Hot air leaves an outdoor cooler's condenser through a grille in its hood. If it leaks sideways behind the hood, it returns to the intake and cooling drops. A seal must close the way from condenser to hood.

Datum: the middle of the condenser's rear face, sizes in mm.

- The fins cover 340 x 294. A steel flange 19 wide continues the face on the left and the right.
- The hood's grille covers 333.5 x 273.5 and must stay open.
- A panel 1 thick stands 2 behind the face, with a window of 374 x 292 that the seal passes through.
- The hood's inner face lies 6 behind the condenser as delivered, and 7 to 9 on doors of 1 to 3.
- The hood is thin sheet and must not bulge.
- Rain, hot air, -40 to 55 °C outdoors.
- 2,000 a year.

The gap varies from 6 to 9, so the seal has to be soft as well as thick. I use soft, half-closed foam 10 thick, self-adhesive on one face and die-cut as one frame without joints. It is squeezed 40% as delivered, 30% on a 1 mm door and 10% on a 3 mm door. The last is little, and I accept it because thicker foam would press harder on the hood in the narrow case. But the foam is stored at 6: if it keeps a quarter of that 4 mm squeeze, it is only 9 thick and no longer presses on the hood with a 3 mm door. So the foam may keep 15% of that squeeze at most, which leaves 0.4 mm of squeeze there. Data sheets give the compression set after a day or so, and some as a share of the thickness. So before the foam is ordered, a sample must be held at 6 for as long as units are stored, and then spring back to at least 9.4.

At about 3 kPa, the frame's 17,400 mm² push with some 52 N, spread round the grille.

The outside is 376 x 294, so the panel's window pinches it by 1 on every side and closes round it. The pinch alone doesn't hold it: while the hood is off, bars this soft and slender would sag or bow into the opening. The adhesive face holds it, on the steel flanges and the edges of the fins. The opening is 340 x 274, which leaves every hole of the grille free. The side bars are 18 wide and lie on the steel flanges. The top and bottom bars are 10 wide and lie on the fins.

CAD program (build123d, mm):

```python
"""Exhaust seal."""

from build123d import *

T = 1  # sheet of the steel flanges beside the fins
TAB = 19  # width of those flanges
EXHAUST_FOAM = 10
TUBE_PITCH = 21
COIL_L = 340
CONDENSER_TUBES = 14
CONDENSER_H = CONDENSER_TUBES * TUBE_PITCH
EXHAUST_LAP = 10


def frame(outer, inner, thick, corner=2):
    """A flat frame of cut sheet on z = 0."""
    with BuildSketch(mode=Mode.PRIVATE) as outline:
        RectangleRounded(*outer, corner)
        if inner:
            RectangleRounded(*inner, corner, mode=Mode.SUBTRACT)
    extrude(outline.sketch, amount=thick)


EXHAUST_FRAME = (COIL_L + 2 * (TAB - T), CONDENSER_H)

with BuildPart() as seal:  # from the condenser through the back panel to the hood, so that hot air can't get back to the intake
    frame(EXHAUST_FRAME, (COIL_L, CONDENSER_H - 2 * EXHAUST_LAP), EXHAUST_FOAM)

result = seal.part
```
